We need the level strip of a crossed axle that carries a toy windmill's sails. It must also keep the whole axle from being pulled out of the cap. One per kit, 20,000 a year, fitted by a push from the front, without tools.

Positions are along the axle, from the housing's front face, forward positive. An upright strip, 2 mm thick, fills the centre line from -22 to -2; ahead of -2 the centre line is yours. Behind it, in the same plane, a 2 mm rib takes over the centre line from -22. A window through the rib, 3 mm high, runs from -28.8 to -34.8. The housing's front (-2 to 0) and three discs (0 to 6) have holes 11.1 mm wide. A loose disc with a 17.2 mm wide hole and the 2 mm sails must fit between 4 and the nose, with 0.5 mm of end play. The loose disc is 2 mm thick and 24 mm across. The sails turn on the third disc, which is 17 mm across, and have a 17.4 mm bore.

Expect a pull of 0.9 N.

The rib stands in the middle of this strip's path, so the tail is split into two legs that straddle it. That also gives a spring for the catch. The piece is 2 mm foam board, die-cut in one stroke.

The slot between the legs is 1.8 mm wide and runs forward to -2, so it grips both upright strip and rib. One leg ends at -27. The other runs on to -34 and has a ramped hook that reaches 0.8 mm into the rib's window, with its steep side at -29 against the pull. The leg is 4.1 mm wide and bends over 27 mm, so the strain is 1.5 x 0.8 x 4.1 / 27² = 0.7%.

The tail is 10 mm wide and passes the discs freely. The seat is 11.5 mm wide and is gripped by 0.4 mm. A 17 mm step at 6 mm stops the discs, and a 24 mm nose at 8.5 mm leaves the 0.5 mm of end play.

The model, in CadQuery:

```python
"""Flat axle. It halves into the upright strip and shuts it in; its legs straddle the long rib, and one catches in the rib's window.

Drawn on edge: x runs forward along the axle from the housing's front face, and the width, level in the mill, lies along z.
"""

import cadquery as cq

T = 2
TIP_R = 0.6  # leads a tab in
GRIP = 0.2  # a slot is this much narrower than the board
FLAT_W = 11.5
TAIL_EASE = 1.5
SEAT_AT = -3
UPRIGHT_TAIL, GUIDE_TAIL, FLAT_TAIL, NOSE_L = 22, 27, 34, 9
CATCH = 0.8
CATCH_AT = -29
DISC_D = 24
JOURNAL_D = 17
SPACERS = 2
END_PLAY = 0.5
JOURNAL_AT = SPACERS * T
RETAINER_AT = JOURNAL_AT + T + END_PLAY
NOSE_AT = RETAINER_AT + T


def rounded_strip(x, z, length, width):
    """A board with rounded corners, from its low corner."""
    return (
        cq.Workplane("XY")
        .box(length, T, width, centered=(False, True, False))
        .edges("|Y")
        .fillet(TIP_R)
        .translate((x, 0, z))
    )


def axle_strip(width, tail, halved_from):
    """Tail, seat, step and round head; the step stops the journal, and with the head it keeps the end play."""
    body = (
        cq.Workplane("XZ")
        .moveTo(NOSE_AT, -DISC_D / 2)
        .threePointArc((NOSE_AT + NOSE_L, 0), (NOSE_AT, DISC_D / 2))
        .close()
        .extrude(T / 2, both=True)
    )
    for start, wide in ((-tail, width - TAIL_EASE), (SEAT_AT, width), (JOURNAL_AT + T, JOURNAL_D)):
        body = body.union(rounded_strip(start, -wide / 2, NOSE_AT + T - start, wide))
    slot = cq.Workplane("XY").box(2 * abs(halved_from + T), 2 * T, T - GRIP).translate((halved_from, 0, 0))
    return body.cut(slot)


edge = (T - GRIP) / 2
finger = rounded_strip(-FLAT_TAIL, edge, FLAT_TAIL - UPRIGHT_TAIL, (FLAT_W - TAIL_EASE) / 2 - edge)
catch = (
    cq.Workplane("XZ")
    .polyline([(TIP_R - FLAT_TAIL, edge), (CATCH_AT, T / 2 - CATCH), (CATCH_AT, edge)])
    .close()
    .extrude(T / 2, both=True)
)
# leads the rib in
lead_in = (
    cq.Workplane("XZ", origin=(-GUIDE_TAIL, 0, -edge))
    .transformed(rotate=(0, 0, 30))
    .rect(T, T / 2)
    .extrude(T, both=True)
)

result = axle_strip(FLAT_W, GUIDE_TAIL, halved_from=-GUIDE_TAIL).union(finger).union(catch).cut(lead_in)
```
